- This arm holds one rear corner of a vehicle's dry hull to its welded aluminium frame.
- Datum: the axis of a vertical frame post, 33.7 mm across.
- The hull's M8 bolt is vertical, 208 mm inboard of the post. A spacer 18 mm across stands on the arm's top face there.
- Forward of the arm, the hull's wall is round: radius 137 mm about a point 336 mm inboard and 88 mm forward.
- Behind it, a sensor strip's face lies 19 mm aft of the line from post to bolt, from 57 to 71 mm inboard.
- Another welded plate begins on the post 20 mm above the arm's top face.
- Load: 500 N up or down at the bolt. That is a quarter of a 100 kg hull, doubled for handling.
- Immersed in the sea. Four a year.

Space fixes the width and load fixes the thickness. Between hull and sensor strip, a 28 mm wide arm keeps 4 mm on one side and 5 on the other, so strength has to come from depth.

I cut it from 15.88 mm 6061-T6 plate. Where the narrow part ends, 163 mm from the bolt, 500 N gives 81,500 / 1177 = 69 MPa. Closer to the post the weld softens the metal to about 110 MPa, so the arm widens over its last 45 mm to a 52 mm eye. Beside the post, at 43 mm width, the stress is 52 MPa. A 9.5 mm plate would reach 144 there and yield.

The eye is bored 34 mm and slides over the post, so the weld runs all round, above and below. The 9 mm bolt hole is drilled after welding, from a template of the hull, because the heat will pull a 208 mm arm out of place.

The model, in CadQuery:

```python
"""Stern bracket."""

import math
import cadquery as cq


def sin(a):
    return math.sin(math.radians(a))


def cos(a):
    return math.cos(math.radians(a))


def radial(a):
    return cq.Vector(cos(a), sin(a), 0)


CLEAR = {3: 3.4, 4: 4.5, 5: 5.5, 6: 6.6, 8: 9, 10: 11}
TUBE = 33.7
SIDE = 512
POST_Y = 210
POST_BORE = TUBE + 0.3
BRACKET_W = 28
BRACKET_T = 15.88
BRACKET_ROOT = 45
STERN_R, QUARTER = 140, (176, 122)  # the hull narrows aft
BOLT_LINE = 15
STERN_MOUNT = round(QUARTER[0] + math.sqrt((STERN_R + BOLT_LINE) ** 2 - (POST_Y - QUARTER[1]) ** 2))


def belt(circles):
    """The taut outline round circles (x, y, r) that are listed anticlockwise."""
    rounds = [(cq.Vector(x, y, 0), r) for x, y, r in circles]
    pairs = list(zip(rounds, rounds[1:] + rounds[:1]))
    ways = [math.degrees(math.atan2((b - a).y, (b - a).x) - math.acos((r - q) / (b - a).Length)) for (a, r), (b, q) in pairs]
    start = rounds[0][0] + radial(ways[-1]) * rounds[0][1]
    outline = cq.Workplane("XY").moveTo(start.x, start.y)
    for ((a, r), (b, q)), before, way in zip(pairs, ways[-1:] + ways, ways):
        middle = before + (way - before) % 360 / 2
        end = b + radial(way) * q
        outline = outline.threePointArc(a + radial(middle) * r, a + radial(way) * r).lineTo(end.x, end.y)
    return outline.close()


mount = STERN_MOUNT

root, eye = (-BRACKET_ROOT, 0, BRACKET_W / 2), (0, 0, 26)

result = (
    belt([(mount - SIDE, 0, BRACKET_W / 2), root])
    .extrude(BRACKET_T)
    .union(belt([root, eye, (24, 0, 12), eye]).extrude(BRACKET_T))
)
bores = (
    cq.Workplane("XY")
    .circle(POST_BORE / 2)
    .moveTo(mount - SIDE, 0)
    .circle(CLEAR[8] / 2)
    .extrude(BRACKET_T)
)
result = result.cut(bores)
```
